This shaft takes 22 Nm peak at 600 rpm from the first-stage carrier to three planets of the second stage, in oil.

Take the front face of its ball bearing (8 × 22 × 7) as zero and measure rearward. The planets stand at 15 to 29 mm. They have 36 teeth, module 0.7, 20°, on a 21 mm radius, inside a ring of 96. The first-stage carrier sits on the shaft from 46 to 61 mm and has no other support; its bore will be cut to suit your shaft. A sealing cap closes the space 3 mm in front of the bearing.

The shaft enters from the rear, through a 19 mm neck just behind the bearing. The three planets must share the load although their pins are never perfectly placed. We build 400 a year.

A ring of 96 and planets of 36 leave 24 teeth for the sun, 18.2 mm across. At peak each mesh carries 22 / (3 × 0.0084) = 873 N, which gives a contact pressure of about 1,180 MPa on 14 mm of face. That calls for case-hardened 16MnCr5.

The same teeth run on to the rear as the carrier's spline, so one hobbing pass cuts both. There the tops are ground to 17.23 mm, 0.03 mm over the carrier's 17.2 mm, for a press fit that centres it.

In front, an 11 mm collar lies below the 15 mm tooth root, so the hob runs out freely. The collar also stops the bearing's inner ring. The journal is 8.005 mm, with a circlip groove ahead of the bearing.

There is no second bearing. The shaft tilts in the one at its tip until the three planets push equally.

CAD program (build123d, mm):

```python
"""Output sun. Its teeth run on, topped, as the first carrier's spline. It hangs in one ball bearing, and tilts there to share the load among the planets.

A station is a distance behind the gearmotor's output face; the bearing's front face, the brief's zero, is station 20.
The solid has z = 0 at the shaft's front tip, 2.4 mm ahead of the bearing, and Z runs rearward."""

from math import acos, cos, degrees, dist, pi, radians, sin, tan
from build123d import *

EDGE = 0.3                      # broken edge
PRESS = 0.03                    # interference of a press fit
MODULE, PRESSURE_ANGLE = 0.7, 20
SUN_TEETH = 24
THINNING = 0.012
SUN_D = MODULE * (SUN_TEETH + 2)
OUTPUT_GEARS_AT = 35
INPUT_GEARS_AT = 81.6
WASHER_T = 1
END_PLAY = 0.1
RECESS = 0.5
CHEEK = WASHER_T - RECESS + END_PLAY                    # from a planet's face to the carrier
PILOT_BEARING, PILOT_BEARING_AT = (8, 22, 7), 20        # 608
PILOT_BEARING_END = PILOT_BEARING_AT + PILOT_BEARING[2]
SUN_TIP_AT, SUN_COLLAR_D, SUN_TEETH_AT = 17.6, 11, OUTPUT_GEARS_AT - 1
SUN_JOURNAL = PILOT_BEARING[0] + 0.005                  # k5
SPLINE_AT = 66
SPLINE_D = 17.2
FIRST_END = INPUT_GEARS_AT - CHEEK
SUN_END = FIRST_END - 0.5
OUTPUT_SUN = (
    [(SUN_JOURNAL, SUN_TIP_AT, EDGE), (SUN_JOURNAL, PILOT_BEARING_END), (SUN_COLLAR_D, PILOT_BEARING_END), (SUN_COLLAR_D, SUN_TEETH_AT, 1),
     (SUN_D, SUN_TEETH_AT, EDGE), (SUN_D, SPLINE_AT), (SPLINE_D + PRESS, SPLINE_AT), (SPLINE_D + PRESS, SUN_END, EDGE)], [])
SUN_CLIP_GROOVE = (SUN_JOURNAL, 7.6, PILOT_BEARING_AT - 0.9, 0.9)  # DIN 471


def polar(radius, angle):
    return radius * cos(radians(angle)), radius * sin(radians(angle))


def chamfered(steps):
    """The (radius, station) points of a closed turned outline, with its chamfers cut."""
    plain, points = [(step[0] / 2, step[1]) for step in steps], []
    for k, (step, here) in enumerate(zip(steps, plain)):
        if len(step) == 2:
            points.append(here)
            continue
        for other in (plain[k - 1], plain[(k + 1) % len(plain)]):
            share = step[2] / dist(here, other)
            points.append((here[0] + (other[0] - here[0]) * share, here[1] + (other[1] - here[1]) * share))
    return points


def half_section(outside, inside, origin=0):
    """The sketch that is revolved for a turned piece, with the station 'origin' at z = 0."""
    inside = inside or [(0, outside[0][1]), (0, outside[-1][1])]
    with BuildSketch(Plane.XZ) as sketch:
        with BuildLine():
            Polyline([(r, z - origin) for r, z in chamfered(outside + inside[::-1])], close=True)
        make_face()
    return sketch.sketch


def groove(d, floor_d, station, width, origin=0):
    """The sketch that is revolved for a groove, outside or inside."""
    mouth = d + (0.2 if d > floor_d else -0.2)
    return half_section([(max(mouth, floor_d), station), (max(mouth, floor_d), station + width)], [(min(mouth, floor_d), station), (min(mouth, floor_d), station + width)], origin)


def half_tooth(teeth, radius, thinning):
    """Half the angle of an outer involute tooth at a radius."""
    pitch_r, alpha = MODULE * teeth / 2, radians(PRESSURE_ANGLE)
    roll = acos(min(pitch_r * cos(alpha) / radius, 1))
    return degrees((pi * MODULE / 2 - thinning) / 2 / pitch_r + tan(alpha) - alpha - tan(roll) + roll)


def tooth_gaps(teeth, inner_d, outer_d, thinning=THINNING, internal=False):
    """All the gaps of a gear between two diameters; one lies on +X."""
    def flank(radius, side):
        half = half_tooth(teeth, radius, -thinning) if internal else 180 / teeth - half_tooth(teeth, radius, thinning)
        return polar(radius, side * half)

    low, high = inner_d / 2, outer_d / 2
    base = max(low, MODULE * teeth / 2 * cos(radians(PRESSURE_ANGLE)))
    with BuildSketch() as gap:
        with BuildLine():
            for side in (1, -1):
                if base > low:
                    Line(flank(low, side), flank(base, side))
                ThreePointArc(flank(base, side), flank(base + 0.4 * (high - base), side), flank(high, side))
            ThreePointArc(flank(low, 1), (low, 0), flank(low, -1))
            ThreePointArc(flank(high, 1), (high, 0), flank(high, -1))
        make_face()
    with BuildSketch() as gaps:
        with PolarLocations(0, teeth):
            add(gap.sketch)
    return gaps.sketch


def outer_gaps(teeth):
    return tooth_gaps(teeth, MODULE * (teeth - 2.5), MODULE * (teeth + 2.2))


with BuildPart() as sun:
    revolve(half_section(*OUTPUT_SUN, SUN_TIP_AT), Axis.Z)
    revolve(groove(*SUN_CLIP_GROOVE, SUN_TIP_AT), Axis.Z, mode=Mode.SUBTRACT)
    extrude(outer_gaps(SUN_TEETH), SUN_END - SUN_TIP_AT, dir=(0, 0, 1), mode=Mode.SUBTRACT)

result = sun.part
```
